Background: the sliding eyepiece tube of a telescope must move smoothly but not drift. A soft lining in the end of its guide provides the drag.

Requirements:
- Fits a ring groove 22.7 mm in diameter and 1.85 mm wide, in a bore of 20 mm.
- Bears on a polished brass tube of 19.9 mm that passes through the groove's centre.
- Drag of about 5 N, equal in both directions. The tube and its lenses weigh about 1 N.
- Stroke 14.5 mm, by hand, in dry rooms; no lubricant on this surface.
- Must not scratch the tube.
- Must go in through the 20 mm bore and come out again when worn.
- 600 a year.

The groove leaves (22.7 − 19.9)/2 = 1.4 mm between its floor and the tube. Something elastic a little thicker than that will press on the tube all round, and wool felt does so without scratching brass or needing oil.

I choose 1.5 mm felt, so it is squeezed by 0.1 mm. That light squeeze has to give the 5 N, which a pull test must confirm, because felt varies.

A closed ring would have to be folded through the bore. An open strip, laser-cut flat and wound into the groove, is easier to fit and to replace. It is 1.85 mm wide and fills the groove, so it cannot shuffle when the tube reverses. Its length covers 358 degrees. The remaining gap of about 0.4 mm lets the ends lie flat instead of buckling against each other.

CAD program (CadQuery, mm):

```python
"""Draw felt."""

import cadquery as cq

PLAY = 0.1  # sliding fits, taken off the shaft
FELT_T = 1.5
BEAD_BORE = 20
DRAW_D = BEAD_BORE - PLAY
BEAD_GROOVE, BEAD_GROOVE_W, DRAW_FELT_ARC = DRAW_D + 2 * (FELT_T - 0.1), 1.85, 358  # its felt holds the draw tube with about 5 N
seat_d = BEAD_GROOVE
width = BEAD_GROOVE_W
arc = DRAW_FELT_ARC

felt = (
    cq.Workplane("XZ")
    .moveTo(seat_d / 2 - FELT_T, 0)
    .rect(FELT_T, width, centered=False)
    .revolve(arc, (0, 0, 0), (0, 1, 0))
)

result = felt
```
